A quadcopter's battery slides in from the tail, under a main board that hangs on rubber grommets, and this piece closes the bay between them. Measured from the ground midway between the rotors, nose to −y, it rests on four posts at (±19.6, ±15.5), z 39.85, and the same 1.7 mm screws hold the board, whose 4.6 mm grommets need seats at z 43. Below it pass the battery, 33.6 mm wide with its top at z 39.6, and the battery's 15 mm wide latch, whose ribs rise from y 20 and which reaches z 42.85 from y 29 to the tail at y 50 (z 43.8 at its barb, aft of y 45.5) and swings only downwards; it must also hold down a 17 × 2 mm connector flange at y −17.3 to −15.3 and close the tail beside the latch up to a deck at z 43, for 50,000 aircraft a year.

A flat plate does most of this, so I mould 1 mm of ABS and part it at the underside. Four hollow pegs rise from z 40.85 to 43 as seats for the grommets. The board's screws clamp the plate to the posts, so it needs none of its own. Its front edge reaches over the connector's flange and keeps it in its slot.

Two openings of 26 × 24 mm save material, and the rear one also clears the latch's root. Further aft the latch needs a slot to the tail, which would leave two loose tongues. A bridge 3 mm long and 1 mm thick ties them together, 0.3 mm above the latch. Lips on both tongues fill the tail up to the deck. A 0.7 mm chamfer under the rear edge leads the battery in; along it the mould's parting steps up to z 40.55, so that the lower half forms the chamfer.

CAD program (CadQuery, mm):

```python
"""Bay roof."""

import cadquery as cq

WALL = 1.1
DRAFT = 1
SHUT_OFF = 3  # where the steel of a mould shuts on steel
CLEAR_D = 1.9
MOTOR_X, MOTOR_Y = 61, 58.5
LOW_HOOP_R = 41.2
HOOP_WALL = 1.1
HOOP_STEP = 1  # a round cage of two hoops guards each rotor; from the lower hoop's outside to the upper hoop's bore
TOP_HOOP_BORE_R = LOW_HOOP_R + HOOP_STEP
TOP_HOOP_R = TOP_HOOP_BORE_R + HOOP_WALL
BELLY_Z = 26
SEAM_Z = 43
FLOOR_Z = BELLY_Z + WALL
WING_TIP_R = 36
NOSE_Y, NOSE_R, NOSE_CORNER_R = 50.3, 75, 8
BITE_R = TOP_HOOP_R + 0.15
PACK_HALF = 16.8
PACK_FRONT_Y = -14
PACK_H = 12.4
PACK_Z, PACK_PLAY = FLOOR_Z + 0.1, 0.25
BAY_HALF, BAY_TOP, BAY_WALL_END_Y = PACK_HALF + PACK_PLAY, PACK_Z + PACK_H + PACK_PLAY, 33
BAY_FRONT_Y = PACK_FRONT_Y - 0.1
FLANGE_T = 2
FLANGE_Y = BAY_FRONT_Y - WALL - 0.1
LATCH_HALF = 7.5
BOARD_Z = 44
BOARD_SCREWS = [(x, y) for x in (-19.6, 19.6) for y in (-15.5, 15.5)]
GROMMET_D = 4.6
GROMMET_LIP = 1


def both_sides(half):
    """A closed outline from its +x half."""
    return [*half, *((-x, y) for x, y in reversed(half))]


def slab(x0, x1, y0, y1, z0, z1, draft=DRAFT):
    """A rib or pocket, full size at z0 and narrowing toward z1."""
    return (
        cq.Workplane("XY", origin=((x0 + x1) / 2, (y0 + y1) / 2, z0))
        .rect(x1 - x0, y1 - y0)
        .extrude(z1 - z0, taper=draft)
    )


def body_plan(back=0.0):
    """The aircraft body's outline between the wings, from nose to tail: what the four rotors' round cages leave between them, set back by so much."""
    return (
        cq.Sketch()
        .rect(MOTOR_X, 4 * NOSE_Y)
        .push([(0, NOSE_R - NOSE_Y)])
        .circle(NOSE_R - back, mode="i")
        .reset()
        .push([(0, NOSE_Y - NOSE_R)])
        .circle(NOSE_R - back, mode="i")
        .reset()
        .rarray(2 * MOTOR_X, 2 * MOTOR_Y, 2, 2)
        .circle(BITE_R + back, mode="s")
        .reset()
        .vertices(">Y or <Y")
        .fillet(NOSE_CORNER_R - back)
        .reset()
    )


ROOF_T, ROOF_LEAD_IN, BRIDGE_YS = 1, 0.7, (41.5, 44.5)


def latch_way():
    """Where the battery's latch passes through the bay roof."""
    return slab(-LATCH_HALF - 0.5, LATCH_HALF + 0.5, WING_TIP_R, NOSE_Y + 2, BAY_TOP, SEAM_Z + 0.15, SHUT_OFF)


def roof_mouth():
    """What the lead-in takes off the bay roof's lip."""
    inset = 0.1 + ROOF_LEAD_IN
    hull = (
        cq.Workplane("XY")
        .placeSketch(
            body_plan(inset).moved(cq.Location(cq.Vector(0, 0, BAY_TOP))),
            body_plan(inset - ROOF_T).moved(cq.Location(cq.Vector(0, 0, BAY_TOP + ROOF_T))),
        )
        .loft(ruled=True)
    )
    return slab(-BAY_HALF - 3, BAY_HALF + 3, BRIDGE_YS[1], NOSE_Y + 2, BAY_TOP, BAY_TOP + ROOF_LEAD_IN, 0).cut(hull)


top = BAY_TOP + ROOF_T
half = [(12, FLANGE_Y - FLANGE_T - 0.5), (17, -18.3), (22, -18.3), (22, -12.5), (18.3, -10), (18.3, 10), (22, 12.5), (22, 18.3), (18.3, 20.5), (18.3, BAY_WALL_END_Y), (PACK_HALF, WING_TIP_R), (PACK_HALF, NOSE_Y + 1)]
roof_plane = cq.Workplane("XY", origin=(0, 0, BAY_TOP))
top_plane = cq.Workplane("XY", origin=(0, 0, top))
lip_top = SEAM_Z - 0.1

roof = (
    roof_plane.polyline(both_sides(half))
    .close()
    .extrude(lip_top - BAY_TOP)
    .intersect(roof_plane.placeSketch(body_plan(0.1)).extrude(lip_top - BAY_TOP))
)
# the lip closes the tail above the pack
roof = roof.cut(top_plane.placeSketch(body_plan(1.3)).extrude(SEAM_Z - top))

bosses = (
    top_plane.pushPoints(BOARD_SCREWS)
    .circle((GROMMET_D - 0.4) / 2)
    .extrude(BOARD_Z - GROMMET_LIP - top, taper=DRAFT)
)
screw_holes = (
    cq.Workplane("XY", origin=(0, 0, BOARD_Z - GROMMET_LIP))
    .pushPoints(BOARD_SCREWS)
    .circle(CLEAR_D / 2)
    .extrude(BAY_TOP - (BOARD_Z - GROMMET_LIP), taper=0.6)
)
roof = roof.union(bosses).cut(screw_holes)

windows = cq.Sketch().push([(0, 0), (0, 29)]).rect(26, 24).reset().vertices().fillet(3).reset()
roof = roof.cut(roof_plane.placeSketch(windows).extrude(ROOF_T))

# ties the two sides together over the latch
roof = roof.union(slab(-LATCH_HALF - 1.6, LATCH_HALF + 1.6, *BRIDGE_YS, top, SEAM_Z + 0.15 + ROOF_T))
roof = roof.cut(latch_way()).cut(roof_mouth())

result = roof
```
